A UPS rail adjusts to the depth of its rack by sliding this rear member in a fixed guide. Measure in mm: x from the rear post's hole column towards the UPS, y forward from the post's front face, z from mid-height.

- Guide: a lipped steel channel, inside x 8.52 to 14.48 and z ±19.98, outside z ±21.5. Its lips are 1.52 thick, with edges at z ±15.
- Shut, the guide's end must butt on this part at y 3.9.
- Fully out, a tooth on the guide's lip (z 12.5 to 15) must be caught at y 401 against 100 N. This part enters from the tooth's end.
- In the deepest rack the guide ends at y 387; keep 100 of overlap. The moment there is 18 N m.
- The UPS's cleat runs inside: foot 36 high, sweeping x 10.0 to 13.1; stem 20 high.
- Three M5 clinch nuts (shank 6.4, sheet at least 1) at x 0, z 0 and ±15.875.
- Dry indoor use; 40,000 a year.

Two things squeeze the section: the guide outside and the cleat's foot inside. A lipped channel 5.66 mm wide and 39.72 mm high slides with 0.15 mm a side and 0.12 mm above and below. In 1.21 mm DC01 steel it leaves a track 3.24 mm wide for a foot that sweeps 3.1 mm. At 18 N m it sees about 30 MPa.

Its length of 500 mm gives 113 mm of overlap in the deepest rack. The web runs on into a flange for the three nuts. The flange's root is 43 mm high, so it overlaps the ends of the guide's legs and stops them at y 3.9.

A fixed catch could not get past the tooth. So the tab, 8 mm long, leaves the progressive die flat, in the plane of the lip, and slides in behind the tooth. A hand press then folds it over the guide's lip, where it stays within that lip's thickness and 0.9 mm off its edge. Rounded lip ends lead the channel in. Zinc plating follows the die.

CAD program (OpenSCAD, mm):

```openscad
// Inner channel.

$fn = 96;

OUTER_T = 1.52;                     // 16 gauge
INNER_T = 1.21;                     // 18 gauge, which leaves a flat running face on the narrow legs
BEND_RATIO = 0.5;                   // inside radius of legs and lips, in sheet thicknesses
END_BEND_R = 1.2;                   // inside the flange's bend, which runs along the grain
PUNCH_R = 0.4;                      // at the corners of the tab's tip, to spare the punch
HOLE_PITCH = 15.875;                // EIA-310, within one unit
HEIGHT = 43;                        // inside 1U, 44.45
DEPTH_MAX = 914;                    // deepest rack, 36 in
DEPTH_STOP = DEPTH_MAX + 2;         // room for the rack's tolerance; it leaves 111 of overlap
SIDE_PLAY = 0.15;                   // a side, between the channels
HEIGHT_PLAY = 0.12;                 // a side; close, since the splice sags by it, and both heights are coined
OUTER_LENGTH = 527;
OUTER_WIDTH = 9;
OUTER_WEB_X = 7;                    // the back of the web
INNER_LENGTH = 500;
INNER_WIDTH = OUTER_WIDTH - 2 * (OUTER_T + SIDE_PLAY);
INNER_HEIGHT = HEIGHT - 2 * (OUTER_T + HEIGHT_PLAY);
INNER_WEB_X = OUTER_WEB_X + OUTER_T + SIDE_PLAY;
LIP_OPENING = 30;                   // in either channel; a lip is 2.5 sheets long at least, to be wiped
INNER_LIP_R = 2.5;
LEG_START = 5.5;                    // the legs begin behind the flange's bend
RELIEF_WIDTH = 1.6;                 // no punch is thinner than the sheet
RELIEF_DEPTH = 3.2;                 // from the outside of the leg
FLANGE_EDGE_X = -7.5;
FLANGE_CORNER_R = 3;
REAR_NUTS_Z = [-HOLE_PITCH, 0, HOLE_PITCH];
STOP_LENGTH = 8;                    // of tooth and tab
TOOTH_Y = OUTER_LENGTH - 12;        // its front face
TAB_Y = DEPTH_STOP - TOOTH_Y;       // its rear face, from the rear flange
TAB_ROOT = 0.3;                     // from the lip's edge to the fold
TAB_R = BEND_RATIO * INNER_T;
TAB_TIP = OUTER_T - TAB_R;          // past the fold; it ends within the outer lip's face
SHANK_D = 6.4;

lip_x = INNER_WEB_X + INNER_WIDTH;
fold_z = LIP_OPENING / 2 - TAB_ROOT;
eps = 0.01;

// Points of an arc about c, from angle a to angle b
function arc(c, r, a, b, n = 24) =
    [for (i = [0:n]) let (w = a + (b - a) * i / n) c + r * [cos(w), sin(w)]];

module rounded_rect(size, r) {
    offset(r = r) offset(delta = -r) square(size, center = true);
}

// Web, legs and lips
module channel(t, web_x, width, height, length, lip_r) {
    difference() {
        translate([web_x + width / 2, length, 0])
            rotate([90, 0, 0])
                linear_extrude(length - LEG_START)
                    difference() {
                        rounded_rect([width, height], BEND_RATIO * t + t);
                        rounded_rect([width - 2 * t, height - 2 * t], BEND_RATIO * t);
                    }

        // Opening, flared at both ends by the round corners of the lips
        translate([web_x + width / 2, 0, 0])
            rotate([90, 0, 90])
                linear_extrude(width)
                    difference() {
                        translate([LEG_START - eps, -LIP_OPENING / 2 - lip_r])
                            square([length - LEG_START + 2 * eps, LIP_OPENING + 2 * lip_r]);
                        for (side = [-1, 1])
                            hull()
                                for (y = [LEG_START + lip_r, length - lip_r])
                                    translate([y, side * (LIP_OPENING / 2 + lip_r)])
                                        circle(lip_r);
                    }
    }
}

// Flange, bent away from the open side
module flange(t, web_x) {
    bend = [web_x - END_BEND_R, t + END_BEND_R];
    web_end = LEG_START + eps;      // runs into the channel's web
    intersection() {
        linear_extrude(HEIGHT + 2 * eps, center = true)
            polygon(concat(
                [[FLANGE_EDGE_X - eps, 0]],
                arc(bend, END_BEND_R + t, -90, 0),
                [[web_x + t, web_end], [web_x, web_end]],
                arc(bend, END_BEND_R, 0, -90),
                [[FLANGE_EDGE_X - eps, t]]
            ));

        // Outline with round corners
        translate([0, web_end + eps, 0])
            rotate([90, 0, 0])
                linear_extrude(web_end + 2 * eps)
                    hull() {
                        for (side = [-1, 1])
                            translate([FLANGE_EDGE_X + FLANGE_CORNER_R, side * (HEIGHT / 2 - FLANGE_CORNER_R)])
                                circle(FLANGE_CORNER_R);
                        translate([web_x, -HEIGHT / 2])
                            square([t + eps, HEIGHT]);
                    }
    }
}

// Reliefs between the flange's root and the legs
module reliefs(t, web_x, height) {
    relief_y = LEG_START - RELIEF_WIDTH / 2;
    root_z = height / 2 - RELIEF_DEPTH + RELIEF_WIDTH / 2;
    translate([web_x - eps, 0, 0])
        rotate([90, 0, 90])
            linear_extrude(t + 2 * eps)
                for (side = [0, 1])
                    mirror([0, side]) {
                        translate([relief_y, root_z])
                            circle(d = RELIEF_WIDTH);
                        translate([relief_y - RELIEF_WIDTH / 2, root_z])
                            square([RELIEF_WIDTH + 2 * eps, 2 * RELIEF_DEPTH]);
                    }
}

// Holes for the nuts
module holes(t, nuts_z) {
    for (z = nuts_z)
        translate([0, t + eps, z])
            rotate([90, 0, 0])
                cylinder(d = SHANK_D, h = t + 2 * eps);
}

// A lipped channel along y, of sheet t, whose web runs on into a pierced flange at y = 0.
module flanged_channel(t, web_x, width, height, length, lip_r, nuts_z) {
    channel(t, web_x, width, height, length, lip_r);
    difference() {
        flange(t, web_x);
        reliefs(t, web_x, height);
        holes(t, nuts_z);
    }
}

// Tab of the stop, which leaves the die flat
module tab() {
    fold = [lip_x + TAB_R, fold_z];
    tip_x = lip_x + TAB_R + TAB_TIP;
    root_z = LIP_OPENING / 2 + eps;
    intersection() {
        translate([0, TAB_Y + STOP_LENGTH + eps, 0])
            rotate([90, 0, 0])
                linear_extrude(STOP_LENGTH + 2 * eps)
                    polygon(concat(
                        [[lip_x - INNER_T, root_z]],
                        arc(fold, TAB_R + INNER_T, 180, 270),
                        [[tip_x + eps, fold_z - TAB_R - INNER_T], [tip_x + eps, fold_z - TAB_R]],
                        arc(fold, TAB_R, 270, 180),
                        [[lip_x, root_z]]
                    ));

        // Outline with round corners at the tip
        linear_extrude(LIP_OPENING / 2 + 1)
            hull() {
                translate([lip_x - INNER_T - eps, TAB_Y])
                    square([INNER_T, STOP_LENGTH]);
                for (y = [TAB_Y + PUNCH_R, TAB_Y + STOP_LENGTH - PUNCH_R])
                    translate([tip_x - PUNCH_R, y])
                        circle(PUNCH_R);
            }
    }
}

union() {
    flanged_channel(INNER_T, INNER_WEB_X, INNER_WIDTH, INNER_HEIGHT, INNER_LENGTH, INNER_LIP_R, REAR_NUTS_Z);
    tab();
}
```
